Design the exchangeable carrier on which a fixture and its part ride through a machine; 125 a year. It carries 5 kg of fixture and part. It spins at up to 2,500 rpm and is washed by cutting oil.

Heights are from the chuck's top face, which is 112 mm across. Six ground teeth stand on that face every 60° from 0°, between radii of 26 and 39 mm. Each is 8 mm wide at its base and 3 mm high, with 45° flanks. They alone must centre, clock and carry the pallet, within 0.02 mm. A 6 mm pin at 90°, radius 35 mm, stands 6 mm high; it must only prevent wrong fitting.

A draw stud, 17.96 mm across with an M10 thread, has its top at +5 and pulls down with 3.8 kN. Tools push with 1 kN. The fixture above has two 4 mm dowels on a 31 mm circle, at 0° and 180°. A ring, 84 mm bore, 88 mm outside and 5.5 mm high, is pressed round the foot after grinding.

The teeth must do all the locating, so the pallet's foot stays 0.5 mm above the chuck's face and only the flanks touch. Three 90° V-grooves run right across the foot and serve all six teeth. Because they are open at both ends, a grinding wheel can run out; the pressed-on ring closes the ends afterwards. The groove's apex lies 1 mm above each tooth's crest.

I turn the body from stainless 420, which resists the wet and can be hardened before the grooves are ground. It is 88 mm across and ends 25 mm above the chuck's face.

An M10 screw drops through the middle and holds the stud in an 18 mm bore. Its head bears on a 6 mm floor, where 3.8 kN gives 3,800 / (π x 16 x 6) = 13 MPa in shear round the head. The key pin's hole is 7 mm with a countersunk mouth, so the pin never fights the teeth.

The fixture's two dowels only place it. With them alone, just the weight of fixture and part, 5 x 9.81 = 49 N, would hold it down against the tools' 1 kN, and at 2,500 rpm it could fly off. So the top has four M6 threads for the fixture's screws, 12 mm deep, on a 66 mm circle at 45°, 135°, 225° and 315°; the fixture needs four 6.6 mm holes to match. Drawn to 6 kN each, the screws press it down with 24 kN, and even oily faces then grip with 0.1 x 24 = 2.4 kN. The threads are cut before the body is hardened. Their core holes, 15 mm deep, end 6 mm above the grooves' apex, which lies 21 mm below the top.

The model, in FreeCAD:

```python
"""Pallet. The chuck's top face lies at z = 33."""

import math
import FreeCAD as App
import Part
from FreeCAD import Vector

UP = Vector(0, 0, 1)


def polar(r, angle, z):
    return Vector(r * math.cos(math.radians(angle)), r * math.sin(math.radians(angle)), z)


def ring(d, count, z, start=0):
    return [polar(d / 2, start + 360 * k / count, z) for k in range(count)]


def level(points, z):
    return [Vector(p.x, p.y, z) for p in points]


PITCH = {2: 0.4, 3: 0.5, 4: 0.7, 5: 0.8, 6: 1, 8: 1.25, 10: 1.5, 12: 1.75, 20: 2.5}
CLEAR = {3: 3.4, 4: 4.5, 5: 5.5, 6: 6.6, 8: 9, 10: 11, 12: 13.5}
SINK = {4: 8, 5: 10, 6: 11, 8: 15, 10: 18, 12: 20}
CHUCK_H = 33
TOOTH_COUNT = 6
TOOTH_BASE = 8
STUD_D = 18
PALLET_D, PALLET_FOOT, PALLET_TOP, PALLET_RECESS_D, PALLET_RECESS, PALLET_SEAT = 88, CHUCK_H + 0.5, 58, 42, 4, 44
PALLET_HOLES = ring(31, 2, PALLET_TOP - PALLET_RECESS)  # for the fixture's dowels
PALLET_SCREWS = ring(66, 4, PALLET_TOP, 45)  # M6 threads hold the fixture down; cut before hardening
PALLET_APEX = CHUCK_H + TOOTH_BASE / 2  # three V-grooves run right across, so that the wheel runs out at both ends
SKIRT_D, SKIRT_TOP = 84, 39  # a ring, pressed on after grinding, closes their ends
PALLET_PIN = [Vector(0, 35, CHUCK_H)]
PIN_HOLE = 7
PIN_HOLE_DEEP = 8
PIN_SINK = 10


def outline(points):
    """A face bounded by a polygon."""
    return Part.Face(Part.makePolygon(points + points[:1]))


def turned(profile):
    """Revolves a closed list of (diameter, z) about z."""
    return outline([Vector(d / 2, 0, z) for d, z in profile]).revolve(Vector(0, 0, 0), UP, 360)


def drill(shape, points, d, depth):
    """Holes down from points on a face that looks up."""
    for p in points:
        shape = shape.cut(Part.makeCylinder(d / 2, depth, p - UP * depth))
    return shape


def tap(shape, points, m, depth):
    """Blind threads, drilled three pitches deeper."""
    shape = drill(shape, points, m, depth)
    return drill(shape, points, round(m - PITCH[m] + 0.01, 1), depth + 3 * PITCH[m])


STUD_TOP = CHUCK_H + 5
SKIRT_SEAT = SKIRT_D + 0.08
PALLET_SIDE = [(SKIRT_D - 1, PALLET_FOOT), (SKIRT_SEAT, PALLET_FOOT + 0.5), (SKIRT_SEAT, SKIRT_TOP), (PALLET_D, SKIRT_TOP), (PALLET_D, PALLET_TOP - 1), (PALLET_D - 2, PALLET_TOP)]
PALLET_INSIDE = [(PALLET_RECESS_D, PALLET_TOP), (PALLET_RECESS_D, PALLET_TOP - PALLET_RECESS), (SINK[10], PALLET_TOP - PALLET_RECESS), (SINK[10], PALLET_SEAT), (CLEAR[10], PALLET_SEAT)]
PALLET_UNDER = [(CLEAR[10], STUD_TOP), (STUD_D, STUD_TOP), (STUD_D, PALLET_FOOT)]


def pallet_groove():
    half = PALLET_APEX - PALLET_FOOT
    profile = outline([Vector(0, -half, PALLET_FOOT), Vector(0, half, PALLET_FOOT), Vector(0, 0, PALLET_APEX)])
    return profile.extrude(Vector(PALLET_D / 2, 0, 0))


vee = pallet_groove()
pallet = turned(PALLET_SIDE + PALLET_INSIDE + PALLET_UNDER)
for k in range(TOOTH_COUNT):
    pallet = pallet.cut(vee.rotated(Vector(0, 0, 0), UP, 360 * k / TOOTH_COUNT))
pallet = drill(pallet, PALLET_HOLES, 4, 8)
pallet = tap(pallet, PALLET_SCREWS, 6, 12)
for p in level(PALLET_PIN, PALLET_FOOT):
    pallet = pallet.cut(Part.makeCylinder(PIN_HOLE / 2, PIN_HOLE_DEEP, p))
    pallet = pallet.cut(Part.makeCone(PIN_SINK / 2, PIN_HOLE / 2, (PIN_SINK - PIN_HOLE) / 2, p))

result = pallet
Part.show(result)
```
